In a flooded thruster motor, this part joins the magnet sleeve to the shaft. Distances run from the face of a plastic bush flange, 15 mm in diameter, against which it turns and which takes up to 68 N of thrust. The steel sleeve, 32 mm inside and 38 outside, ends 5 mm from that face. The shaft has a 6.03 mm end, 14 mm long, with a 2 mm cross hole 10.8 mm from the face. Torque peaks at 1.6 N m at up to 3,600 rpm. The cover leaves a radius of 20.4 mm up to 10 mm from the face, then 10 mm up to 17. Sea water fills the motor; 600 are needed a year.

Magnets that run close round a stator need a sleeve true to the shaft. I turn the hub from 6061, with spigot, thrust face and reamed bore in the same chucking, and hard anodise it: the hard face is what runs on the plastic flange. The bore and the cross pin's hole are plugged for the anodising, as a coat 0.05 mm thick would close each by as much: the press would go from 0.03 mm to 0.08, and the 2 mm pin would meet a hole of 1.95. Retaining compound on shaft and pin then keeps the sea off the bare metal.

A spigot of 31.94, 5 mm long, centres the sleeve, and a 38 mm flange 3 thick stops its end. The sleeve is glued. At peak torque the joint carries 100 N on about 450 mm², or 0.2 MPa.

The bore is 6 mm and presses onto the shaft over 14 mm. A press in aluminium may creep, so a 2 mm cross pin carries the torque as well: 1.6 N m across 6 mm is 267 N at each side, or 85 MPa in shear. The boss round it is 14 across, as long as the pin, and stays 3 mm clear of the cover.

The part in CadQuery (millimetres):

```python
"""Rotor hub. The bush flange's face is at z = -113, and distances from it run toward -z."""

import cadquery as cq

BUSH_FLANGE_T = 1
TUBE_END_Z = -112
MAGNET_BORE = 32
MAGNET_D = 38
HUB_Z = TUBE_END_Z - BUSH_FLANGE_T
MAGNET_Z, SHAFT_END_Z, HUB_BORE = HUB_Z - 5, HUB_Z - 14, 6
ROTOR_HUB = [(0, HUB_Z), (MAGNET_BORE / 2 - 0.5, HUB_Z), (MAGNET_BORE / 2 - 0.03, HUB_Z - 0.5), (MAGNET_BORE / 2 - 0.03, MAGNET_Z), (MAGNET_D / 2, MAGNET_Z), (MAGNET_D / 2, MAGNET_Z - 3),
             (7, MAGNET_Z - 3), (7, SHAFT_END_Z + 0.5), (6.5, SHAFT_END_Z), (0, SHAFT_END_Z)]
HUB_PIN_D, HUB_PIN_L, HUB_PIN_Z = 2, 14, SHAFT_END_Z + 3.2

hub = (
    cq.Workplane("XZ")
    .polyline(ROTOR_HUB)
    .close()
    .revolve(360, (0, 0), (0, 1))
    .faces(">Z")
    .workplane(origin=(0, 0, HUB_Z))
    .hole(HUB_BORE)
)
pin_hole = cq.Workplane("YZ", origin=(-HUB_PIN_L / 2, 0, HUB_PIN_Z)).circle(HUB_PIN_D / 2).extrude(HUB_PIN_L)

result = hub.cut(pin_hole)
```
